A motor's rear cover needs a seal against spray at up to 125 °C, between two flat faces that feet at the cover's four screws hold 0.8 mm apart. Measured from the shaft axis, the faces are 60.9 mm wide and reach from 30.4 mm below to 28.4 mm above, with a step 56.9 mm wide on up to 32 mm; the room to be closed, in the motor's rear shield, is 54 mm square about the axis, with its corners filled beside the screws, to 3.8 mm from the upper screws' centres and 3 mm from the lower ones', and the M3 screws, in 3.4 mm holes, stand at ±27 across, 24 up and 27 down. Yearly need: 10,000.

The seal is flat, so it is cut from sheet on a steel-rule die. FKM stands the 125 °C, which nitrile rubber would not for long.

The sheet is 1 mm thick. The feet stop the cover at 0.8 mm, so the squeeze is a fifth, however hard the screws are tightened.

The gasket passes inside the four screws instead of round them. Water that creeps down a screw hole then stays outside the seal, and the corners are free for the feet. A band 3.2 mm wide runs round the inner side of each hole. Not all of it is squeezed: 2.1 mm lies on metal at the upper screws and only 1.3 mm at the lower ones, and the rest hangs over the room. The lower two are the seal's narrowest places.

The window is 54.4 mm square elsewhere, just clear of the room's edge, which leaves about 3.2 mm of rubber at the sides. The outline follows the faces, so the edge lies flush until it is squeezed; then it bulges out by about 0.4 mm at the sides.

The part in CadQuery (millimetres):

```python
"""Cover gasket. At its free thickness; it passes inside the cover's screws and feet"""

import math
import cadquery as cq

FRAME = 62
STOCK = 0.4  # on the machined faces of pressure die castings
M3_CLEAR = 3.4
SHOULDER, RISER_W, RISER_TOP, CORNER_R = 29, 58, 32, 2
REAR_L = 39
REAR_DRAFT = 0.8
COVER_X = 27
COVER_UP = 24
COVER_DOWN = 27
GASKET_WINDOW = 54.4
GASKET_BAND = 3.2
GASKET_T = 1
COVER_SCREWS = [(sx * COVER_X, y) for sx in (1, -1) for y in (COVER_UP, -COVER_DOWN)]
REAR_TAPER = (REAR_L + STOCK) * math.tan(math.radians(REAR_DRAFT))


def rear_block(inset):
    """The rear shield's section below its shoulders, drawn in by inset."""
    return (
        cq.Workplane("XY")
        .center(0, (SHOULDER - FRAME / 2) / 2)
        .rect(FRAME - 2 * inset, FRAME / 2 + SHOULDER - 2 * inset)
        .extrude(GASKET_T)
        .edges("|Z")
        .fillet(CORNER_R - inset)
    )


def rear_riser(inset):
    """The part of that section which carries the connectors."""
    return (
        cq.Workplane("XY")
        .center(0, RISER_TOP / 2)
        .rect(RISER_W - 2 * inset, RISER_TOP)
        .extrude(GASKET_T)
        .edges("|Z")
        .fillet(0.6)
    )


def cover_corners(inward):
    """The four corners outside the cover's screws, reaching so far past their centres."""
    return (
        cq.Workplane("XY")
        .pushPoints([(x + math.copysign(FRAME / 4 - inward, x), y + math.copysign(FRAME / 4 - inward, y)) for x, y in COVER_SCREWS])
        .rect(FRAME / 2, FRAME / 2)
        .extrude(GASKET_T)
        .edges("|Z")
        .fillet(inward)
    )


window = (
    cq.Workplane("XY")
    .rect(GASKET_WINDOW - 2 * GASKET_T, GASKET_WINDOW - 2 * GASKET_T)
    .extrude(GASKET_T)
    .cut(cover_corners(M3_CLEAR / 2 + GASKET_BAND + GASKET_T))
    .faces("<Z")
    .wires()
    .toPending()
    .offset2D(GASKET_T, "arc")
    .extrude(GASKET_T, combine=False)
)
gasket = (
    rear_block(REAR_TAPER)
    .union(rear_riser(REAR_TAPER))
    .cut(window)
    .cut(cover_corners(M3_CLEAR / 2))
)

result = gasket
```
